Design the rear bumper of a toy excavator, with a tail lamp marked at each end. It covers the lower rear of the housing and carries no working load, but it gets knocked and handled. 60,000 a year.

Take the middle of the housing's rear face as datum, y across and z up from the floor. The face is flat for 16 mm each side of the middle. It then bends forward by 9.5 degrees, through a 30 mm radius, and runs on to rounded corners that begin about 45 mm out. The wall is 1.8 mm thick, in ABS.

Three six-sided holes go through it at z = 59 and y = −12, 0 and 12. They are 2.42 mm across flats, with flats facing sideways. The deck's top lies at z = 55.5, and the housing's sill at z = 73 must stay clear. No glue or screws.

A bumper that follows a bent wall could rock on it, so this one touches only where I choose. Its back is three flats, 0.1 mm clear of the housing. Three 4 mm pads round the pegs take up that gap and set its seat.

It is injection moulded in ABS, and the core has the shape of the housing's rear. All three pegs stand on the middle flat, so they draw in one direction. They are 2.4 mm across and 2.6 mm long, and pass through the 1.8 mm wall. Crush ribs of 2.62 mm over the tips hold them in the 2.42 mm holes.

The piece is 80 mm wide and about 1.7 mm thick, with a 0.7 mm chamfer along its top and ends. It is about 6 mm high in the middle and rises to about 11 mm at the lamps. Each lamp is a 0.6 mm recess in which bars and an arrow stand, 0.9 mm wide, so it reads without paint. The ends reach 28 mm past the outer pegs and may flex when knocked.

CAD program (build123d, mm):

```python
"""Bumper. x points forward, and the middle of the housing's rear face lies at x = -89.6; y and z are as in the brief."""

import cmath
import functools
import math
from build123d import *

BORE_DRAFT = 0.55  # long pegs and journals taper so that their steel draws
EASE, CRUSH, CRUSH_W = 0.02, 0.2, 0.4  # on the diameter: a socket's flats just clear their peg, and crush ribs reach beyond them; a rib's width at its root
LEAD = 0.3  # chamfer on pegs and at the mouths of holes
PEG_D, PEG_L = 2.4, 4
DECK_TOP = 55.5
HOUSE_Y = 48.8
HOUSE_FRONT = -18
HOUSE_REAR = [(-84.6, HOUSE_Y, 4), (-89.6, 19, 30), (-89.6, -19, 30), (-84.6, -HOUSE_Y, 4)]
HOUSE_PLAN = [*HOUSE_REAR, (HOUSE_FRONT, -HOUSE_Y), (HOUSE_FRONT, HOUSE_Y)]
BUMPER_HALF = [(40, 55.7), (40, 62), (35, 67.2), (18, 67.2), (14, 62.2)]
BUMPER_T, BUMPER_GAP, BUMPER_BEVEL, BUMPER_PEGS, LAMP = 1.8, 0.1, 0.7, [(y, 59) for y in (-12, 0, 12)], [(20, 58), (35, 58), (37.5, 61.5), (34, 65.2), (20, 65.2)]
LAMP_Z, LAMP_BAR_W, LAMP_BAR, LAMP_ARROW = 61.6, 0.9, [(21.3, 2.7), (23.3, 0.9), (30, 0.9), (32.2, 2.7)], [(35, -1.8), (33, 0), (35, 1.8)]  # heights from the lamp's middle


def point(p):
    return complex(*p[:2])


def heading(p):
    return math.degrees(cmath.phase(p))


TOP = Plane.XY
END = Plane.YZ


def path(points, closed=True):
    """Lines through (x, y), with an arc at each (x, y, radius)."""
    spots, edges, corners = [point(p) for p in points], [], []
    for k, (p, here) in enumerate(zip(points, spots)):
        if len(p) < 3:
            corners.append([here])
            continue
        back, on = ((q - here) / abs(q - here) for q in (spots[k - 1], spots[(k + 1) % len(spots)]))
        half, middle = abs(cmath.phase(on / back)) / 2, (back + on) / abs(back + on)
        corners.append([here + back * p[2] / math.tan(half), here + middle * p[2] * (1 / math.sin(half) - 1), here + on * p[2] / math.tan(half)])
    corners = [[Vector(c.real, c.imag) for c in corner] for corner in corners]
    for k, corner in enumerate(corners):
        if len(corner) == 3:
            edges.append(Edge.make_three_point_arc(*corner))
        if closed or k < len(corners) - 1:
            edges.append(Edge.make_line(corner[-1], corners[(k + 1) % len(corners)][0]))
    return Wire(edges)


def sense(points):
    return math.copysign(1, sum(a[0] * b[1] - a[1] * b[0] for a, b in zip(points, [*points[1:], points[0]])))


def outline(points):
    return Face(path(points if sense(points) > 0 else points[::-1]))


def inset(points, by):
    """The same outline, so much further in."""
    spots, way, out = [point(p) for p in points], sense(points), []
    for k, (p, here) in enumerate(zip(points, spots)):
        come, go = (d / abs(d) for d in (here - spots[k - 1], spots[(k + 1) % len(spots)] - here))
        bend = cmath.phase(go / come)
        moved = here + way * 1j * (come + go) / abs(come + go) * by / math.cos(bend / 2)
        radius = p[2] - by * math.copysign(1, bend * way) if len(p) > 2 else 0
        out.append((moved.real, moved.imag, radius) if radius > 0.45 else (moved.real, moved.imag))
    return out


def rectangle(x0, x1, y0, y1, r=0):
    return outline([(x, y, r) if r else (x, y) for x, y in ((x0, y0), (x1, y0), (x1, y1), (x0, y1))])


def bar(at, length, width, angle=0, r=0):
    return Location((*at[:2], 0), angle) * rectangle(-length / 2, length / 2, -width / 2, width / 2, r)


def disc(at, d):
    return Face(Wire.make_circle(d / 2, Plane((*at[:2], 0))))


def discs(places, d):
    return [disc(at, d) for at in places]


def stroke(points, width):
    """A band of this width along the points."""
    steps = [(point(a), point(b)) for a, b in zip(points, points[1:])]
    return merged(*(bar((((a + b) / 2).real, ((a + b) / 2).imag), abs(b - a) + width / 3, width, heading(b - a)) for a, b in steps))


def merged(first, *others):
    return first + list(others)


def both_sides(half):
    return [*half, *((-p[0], *p[1:]) for p in half[::-1])]


def block(sketch, plane, start, end, lean=0):
    """The sketch drawn out from start to end above the plane; its walls lean in by so many degrees on the way."""
    solids = []
    for face in [f for s in (sketch if isinstance(sketch, list) else [sketch]) for f in s.faces()]:
        solid = extrude(face, abs(end - start), dir=(0, 0, end - start), mode=Mode.PRIVATE).solid()
        if lean:
            solid = solid.draft([f for f in solid.faces() if abs(f.normal_at().Z) < 0.5], Plane.XY if end > start else -Plane.XY, lean)
        solids.append(plane.offset(start).location * solid)
    return solids


def pad(sketch, plane, start, end, lean=0):
    add(block(sketch, plane, start, end, lean))


def common(first, *others):
    return functools.reduce(lambda a, b: (a & b[0]).solid(), others, first[0])


def round_body(profile, plane=TOP, places=((0, 0),)):
    """A profile of (radius, height) turned about the plane's normal, at each place."""
    solid = revolve(Plane.XZ * outline(profile), Axis.Z, mode=Mode.PRIVATE).solid()
    return [plane.location * Pos(*at[:2]) * solid for at in places]


def narrowing(length, straight):
    """Beyond its straight seat, a long peg or cored hole has draft."""
    return max(abs(length) - straight, 0) * math.tan(math.radians(BORE_DRAFT))


def pegs(places, plane, d, start, end, straight=PEG_L + 1.5):
    way, less = math.copysign(1, end - start), narrowing(end - start, straight)
    seat = [(d / 2, start + way * straight)] if less and straight else []
    add(round_body([(0, start), (d / 2, start), *seat, (d / 2 - less, end - way * LEAD), (d / 2 - less - LEAD, end), (0, end)], plane, places))


def crush_ribs(at, tip, first=0):
    """A pair of pointed ribs, with their tips so far apart; they point inward if that is negative."""
    rib = outline([(tip / 2, 0), (tip / 2 - CRUSH_W / 2, CRUSH_W / 2), (tip / 2 - CRUSH_W / 2, -CRUSH_W / 2)])
    return [Location((*at[:2], 0), first + turn) * rib for turn in (0, 180)]


def press_pegs(places, plane, d, start, end, straight=PEG_L + 1.5, turn=0):
    """Two ribs are crushed on the flats of the socket: they grip over all the scatter of both moulds, and are too slight to split the boss."""
    pegs(places, plane, d, start, end, straight)
    length = min(abs(end - start) - 2 * LEAD, straight)
    pad([rib for at in places for rib in crush_ribs(at, d + EASE + CRUSH, turn)], plane, start, start + math.copysign(length, end - start))


def rear_skin(out):
    return block(outline(inset(HOUSE_PLAN, -out)), TOP, 40, 90)


def bumper_back():
    """Three flats, just clear of the housing's rear."""
    return block(outline(inset([p[:2] for p in HOUSE_PLAN], -BUMPER_GAP)), TOP, 40, 90)


def on_bumper_face(edge):
    rim = block(outline(both_sides(BUMPER_HALF)), END, -84, -93, 2)[0].shell()
    return all(skin.distance_to(edge @ 0.5) < 0.01 for skin in (rim, rear_skin(BUMPER_T)[0].shell()))


def lamp_recess(way):
    """Two cranked bars and an arrow stand in it."""
    bars = [[(way * y, LAMP_Z + up * z) for y, z in line] for line, up in ((LAMP_BAR, 1), (LAMP_BAR, -1), (LAMP_ARROW, 1))]
    return outline([(way * y, z) for y, z in LAMP]) - [stroke(line, LAMP_BAR_W) for line in bars]


@functools.cache
def make_bumper():
    with BuildPart() as bumper:
        add(common(block(outline(both_sides(BUMPER_HALF)), END, -84, -93, 2), rear_skin(BUMPER_T)))
        add(bumper_back(), mode=Mode.SUBTRACT)
        chamfer([e for e in bumper.edges() if e.center().Z > DECK_TOP + 1 and on_bumper_face(e)], BUMPER_BEVEL)
        lamps = block([lamp_recess(way) for way in (-1, 1)], END, -84, -93)
        add([lamp - rear_skin(BUMPER_T - 0.6)[0] for lamp in lamps], mode=Mode.SUBTRACT)
        pad(discs(BUMPER_PEGS, PEG_D + 1.6), END, HOUSE_REAR[1][0] - BUMPER_GAP, HOUSE_REAR[1][0])
        press_pegs(BUMPER_PEGS, END, PEG_D, HOUSE_REAR[1][0], HOUSE_REAR[1][0] + 2.6)
    return bumper.part


result = make_bumper()
```
